Each of a toy quadcopter's four propellers turns in a ring and needs a cover that keeps a flat hand or a wall off the blades from above while letting air in; at 800,000 a year, one design must fit left-hand and mirrored right-hand rings. Heights are from the ring's lower edge, radii from the rotor's axis: the ring has a seat of 20.4 mm radius from 5.5 mm up to its top at 7 mm, and three slots at 0 and ±115 degrees, between 20.8 and 21.85 mm radius. Each slot is 4.4 mm wide, but 5.4 mm wide below 1.1 mm, and opens inward to the seat from 5.5 mm up. The blades sweep 18.25 mm radius and reach 8.3 mm up, and the hub reaches 9.6 mm. The cover goes in by hand, straight down, and must stay in when the craft is knocked or twisted.

A rim 1.2 mm wide fills the ring's seat with 0.15 mm of clearance and stays 0.8 mm outside the blade tips. Eight bars of 1.1 mm arch up from it to a hoop at 9.6 mm radius, whose top is 12.45 mm up, well above the hub. The hoop's open centre leaves the air free, though a finger could enter there. A child's finger could also reach the blades between the bars, where a round 8.8 mm thick passes straight down between rim and hoop: the cover stops a flat hand, not fingers. The toy's pack and instructions must therefore warn to keep fingers out of the covers while the battery is plugged in.

Each tab is a fork. Its two prongs squeeze together in the 4.4 mm slot and spring out below, each barb hooking 0.4 mm sideways under the step. As the barbs catch along the rim and not across it, twisting the rim does not free them. The 5 mm prongs strain about 1.5 × 1.1 × 0.4 / 5² = 2.6 %, which suits injection-moulded nylon, PA6.

The tabs are symmetrical about the middle one, so the same moulding fits both hands of ring. The mould parts through the bars' centre lines.

CAD program (CadQuery, mm):

```python
"""Grille."""

import math
import cadquery as cq

WALL = 1
DRAFT, FINE_DRAFT = 1, 0.6
LATCH_PLAY = 0.12  # behind every barb, so that it still drops in at 0.1 of moulding scatter
RING_H = 7
SEAT_Z = 5.5
LUG_SPREAD = 115
LUG_R = 22.8
SLOT_R0 = 20.8
SLOT_R1 = 21.85
CATCH_Z = 1.1
RIM_R0, RIM_R1 = 19.05, 20.25
HOOP_R, HOOP_D = 9.6, 1.2
BARS, BAR_D, BAR_PHASE = 8, 1.1, 11
BAR_BEND_R, BAR_START, BAR_END = 5.2, 6, 80  # bend radius, and lean from upright at its two ends
TAB_W, TAB_T = 4.2, 0.85
PRONG_W, PRONG_BARB = 1, 0.5  # each tab is a fork whose barbs hook 0.4 along the rim, so that no twist of the rim frees them


def lean(height, angle=DRAFT):
    return height * math.tan(math.radians(angle))


def polar(radius, angle):
    return radius * math.cos(math.radians(angle)), radius * math.sin(math.radians(angle))


RIM_Z = (SEAT_Z + RING_H) / 2


def bar_line():
    """Radius and height of a bar's centre line: its foot in the rim, the middle and end of its bend, and the hoop."""
    foot = (RIM_R0 + RIM_R1) / 2
    run, rise = polar(BAR_BEND_R, BAR_START)
    centre = (foot - run, RIM_Z - rise)
    bend = [polar(BAR_BEND_R, angle) for angle in (BAR_START, (BAR_START + BAR_END) / 2, BAR_END)]
    points = [(centre[0] + r, centre[1] + z) for r, z in bend]
    return [*points, (HOOP_R, points[-1][1] + lean(points[-1][0] - HOOP_R, 90 - BAR_END))]


TAB_R1, TAB_HOOK_Z, TAB_ROOT_Z = SLOT_R1 - 0.05, CATCH_Z - LATCH_PLAY, RING_H - WALL


def tab_blank():
    """A tab's width, and its draft above the barbs."""
    upper = (
        cq.Workplane("XY", origin=(TAB_R1 / 2, 0, TAB_HOOK_Z))
        .rect(TAB_R1, TAB_W)
        .extrude(RING_H - TAB_HOOK_Z, taper=FINE_DRAFT)
    )
    lower = cq.Workplane("XY").box(TAB_R1, TAB_W, TAB_HOOK_Z, centered=(False, True, False))
    return upper.union(lower)


def tab_fork():
    """The gap between a tab's prongs."""
    gap, root = TAB_W / 2 - PRONG_W + 0.1, TAB_W / 2 - PRONG_W - 0.1
    return (
        cq.Workplane("YZ", origin=(SLOT_R0, 0, 0))
        .polyline([(-gap, 0), (gap, 0), (root, TAB_ROOT_Z), (-root, TAB_ROOT_Z)])
        .close()
        .extrude(2 * WALL)
        .edges("|X and >Z")
        .fillet(0.5)
    )


foot, middle, shoulder, crown = bar_line()
path = cq.Workplane("XZ").moveTo(*foot).threePointArc(middle, shoulder).lineTo(*crown)
along, across = polar(1, BAR_START)
bar = (
    cq.Workplane(cq.Plane(origin=(foot[0], 0, foot[1]), xDir=(0, 1, 0), normal=(-across, 0, along)))
    .circle(BAR_D / 2)
    .sweep(path)
)

inner, root, side = TAB_R1 - TAB_T, RIM_R1 - 0.4, TAB_W / 2
tab = (
    cq.Workplane("XZ")
    .polyline([
        (root, RING_H),
        (root, TAB_ROOT_Z),
        (inner - lean(TAB_ROOT_Z, FINE_DRAFT), TAB_ROOT_Z),
        (inner, 0),
        (LUG_R, 0),
        (LUG_R, RING_H),
    ])
    .close()
    .extrude(TAB_W, both=True)
    .intersect(tab_blank())
)
barb = [(side, 0), (side + PRONG_BARB, TAB_HOOK_Z - 0.2), (side + PRONG_BARB, TAB_HOOK_Z), (side, TAB_HOOK_Z)]
for way in (1, -1):
    tab = tab.union(
        cq.Workplane("YZ", origin=(inner, 0, 0))
        .polyline([(way * y, z) for y, z in barb])
        .close()
        .extrude(TAB_T)
    )
tab = tab.cut(tab_fork())

grille = cq.Workplane("XY", origin=(0, 0, SEAT_Z)).circle(RIM_R1).circle(RIM_R0).extrude(RING_H - SEAT_Z)
hoop = cq.Workplane("XZ").moveTo(*crown).circle(HOOP_D / 2).revolve(360, (0, 0), (0, 1))
grille = grille.union(hoop)
for i in range(BARS):
    grille = grille.union(bar.rotate((0, 0, 0), (0, 0, 1), BAR_PHASE + i * 360 / BARS))
for angle in (-LUG_SPREAD, 0, LUG_SPREAD):
    grille = grille.union(tab.rotate((0, 0, 0), (0, 0, 1), angle))

result = grille
```
